3,000 hubs a year are needed to centre the free ends of a floor scrubber's roller brushes on their bearings. The roller's end face is the datum: its plastic core is 46 mm across there, with a bore of 34.1 mm. A ball bearing 28 mm outside and 8 mm wide must sit inside the hub, from 2 to 10 mm within the datum, and its outer ring turns with hub and roller at 750 rpm. A fixed plate stands 5 mm outside the datum. When a brush is changed, plate, bearing and hub come away together and the roller slides off by hand; putting them back pushes the hub into the roller. The load is 70 N at most, in water and detergent.

Two fits matter: the bearing must stay in the hub, and the roller must come off it by hand. So the bore is 27.98 mm, a light press on the 28 mm ring, and the barrel is 34 mm, 0.1 under the roller's bore.

A shoulder with a 24 mm opening lies behind the bearing. It sets the bearing's depth and takes the push when the hub goes back into the roller. The barrel runs 14 mm into the roller, and its end is tapered to find the bore.

Outside, a flange 42 mm across and 2 mm thick rests on the core's end face and stops the hub from going in too far. It still leaves 3 mm to the fixed plate.

The wall round the bearing is 3 mm, ample for 70 N. Aluminium 6061-T6, turned in two chuckings and anodised, resists the water. The second chucking grips the finished barrel, which keeps both ends true to each other.

The model, in CadQuery:

```python
"""Idler hub. z = 0 is the fixed plate's face, and z runs into the roller, whose end face (the datum) is at z = 5."""

import cadquery as cq

BEARING = (12, 28, 8)  # 6001


def turned(profile):
    """Revolves a profile of (diameter, z) about the z axis."""
    return (
        cq.Workplane("XZ")
        .polyline([(d / 2, z) for d, z in profile])
        .close()
        .revolve(360, (0, 0, 0), (0, 1, 0))
    )


BEARING_BORE = BEARING[1] - 0.02
IDLER_PROFILE = [(BEARING[1] + 1, 3), (42, 3), (42, 5), (34, 5), (34, 18), (32, 19), (24, 19), (24, 15), (BEARING_BORE, 15), (BEARING_BORE, 3.5)]

hub = turned(IDLER_PROFILE)

result = hub
```
